Please design the striker of an air-driven marking stylus. Air pushes it down, it strikes, and a spring returns it, over 200 times a second. Datum: its top face at rest, against a rubber ring with a 6 mm inlet hole. Depths are from there.

It runs in a hardened bore of 12.00 mm that ends 9 mm down, with a 0.2 mm lead-in, and opens to 14 mm, where the exhaust is. After about 1.3 mm of stroke the air above it must escape there. The spring, 8.7 mm inside and 10.7 mm outside, pushes up on it 10 mm down. A stop 25 mm down ends the stroke, which must be 6 mm. It carries a carbide pin, 3 mm across and 28 mm long, whose tip is 38 mm down; a close bush guides the pin.

Air reaches 0.6 MPa, so 68 N. Keep it light: 15 g with the 2.7 g pin. 300 a year.

A sliding seal wouldn't last at this rate, so the lands are ground to 11.96 mm and the 0.04 mm of play does the sealing.

The head is 10 mm long, and its underside takes the spring. A ring groove 3 mm wide has its lower edge at 7.5 mm; with a 0.2 mm lead-in the land below it starts at 7.7 mm. The bore ends at 9 mm, so the groove opens after 1.3 mm. A 5 mm hole from the top and four 2.5 mm cross holes keep the groove full of air, ready to dump.

The stem is 8 mm across, to pass inside the spring, and ends at 19 mm, which gives the 6 mm stroke. The pin sits 9 mm deep, putting its tip at 38 mm. Its 3.1 mm seat leaves 0.05 mm a side for silver braze, with a 1.5 mm vent.

It is turned from 42CrMo4. After brazing, the head is induction hardened and its lands are ground true to the pin, or pin and bore would fight. With the pin it weighs about 12 g.

CAD program (build123d, mm):

```python
"""Piston. The air above the crown reaches the ring groove through the vent and four cross holes."""

from build123d import *

EDGE = 0.3  # broken edge
GUIDE_H = 24
PLATE_T = 6
PLATE_TOP = 170
PLATE_UNDER = PLATE_TOP - PLATE_T
SADDLE_T = 8
SADDLE_TOP = PLATE_UNDER - GUIDE_H
SADDLE_UNDER = SADDLE_TOP - SADDLE_T
HOLDER_T = 8
HOLDER_TOP = SADDLE_UNDER - GUIDE_H
STYLUS_TOP = HOLDER_TOP - HOLDER_T
BODY_H = 42
CHAMBER_DEPTH = 15
SEAL_T = 2
BORE_D = 12
BYPASS = (-6, 3.8)
LAND_LEAD = 0.2  # lead-in where the piston's land comes back into the bore, on both
PISTON_PLAY, PISTON_HEAD, PISTON_L, PISTON_STEM_D, PISTON_ROOT_R = 0.04, 10, 19, 8, 0.5
DUMP_STROKE, DUMP_D, DUMP_W = 1.3, 9.5, 3  # the ring groove that dumps the air, and the stroke at which it opens
VENT_D, CROSS_D = 5, 2.5
PIN_SEAT_D, PIN_SEAT, PIN_VENT_D = 3.1, 9, 1.5  # a braze gap of 0.05 a side, vented at its floor
NOSE_Z = STYLUS_TOP - BODY_H
PISTON_Z = NOSE_Z + CHAMBER_DEPTH - SEAL_T
DUMP_EDGE = PISTON_Z - NOSE_Z - BYPASS[1] - DUMP_STROKE - 2 * LAND_LEAD  # the groove's lower edge, below the crown
CROSS_DOWN = DUMP_EDGE - DUMP_W / 2


def facing(origin, z_dir, x_dir=None):
    """A place whose z axis points along z_dir."""
    return Plane(origin=origin, x_dir=x_dir, z_dir=z_dir).location


def turned(profile):
    """A solid of revolution about z through (radius, z) points."""
    with BuildPart() as solid:
        with BuildSketch(Plane.XZ):
            Polygon(*profile, align=None)
        revolve(axis=Axis.Z)
    return solid.part


head, stem, groove = (BORE_D - PISTON_PLAY) / 2, PISTON_STEM_D / 2, DUMP_D / 2
upper, lower = DUMP_W - DUMP_EDGE, -DUMP_EDGE
with BuildPart() as piston:
    add(turned([(0, 0), (head - EDGE, 0), (head, -EDGE), (head, upper + LAND_LEAD), (head - LAND_LEAD, upper), (groove, upper),
                (groove, lower), (head - LAND_LEAD, lower), (head, lower - LAND_LEAD), (head, EDGE - PISTON_HEAD), (head - EDGE, -PISTON_HEAD),
                (stem, -PISTON_HEAD), (stem, EDGE - PISTON_L), (stem - EDGE, -PISTON_L), (0, -PISTON_L)]))
    fillet(piston.edges().filter_by(GeomType.CIRCLE).filter_by_position(Axis.Z, -PISTON_HEAD - 0.1, 0.1 - PISTON_HEAD).sort_by(SortBy.RADIUS)[0], PISTON_ROOT_R)
    Hole(VENT_D / 2, DUMP_EDGE)
    with Locations(*[facing((0, 0, -CROSS_DOWN), way) for way in ((1, 0, 0), (0, 1, 0))]):
        Hole(CROSS_D / 2)
    with Locations(facing((0, 0, -PISTON_L), (0, 0, -1))):
        CounterBoreHole(PIN_VENT_D / 2, PIN_SEAT_D / 2, PIN_SEAT)

result = piston.part
```
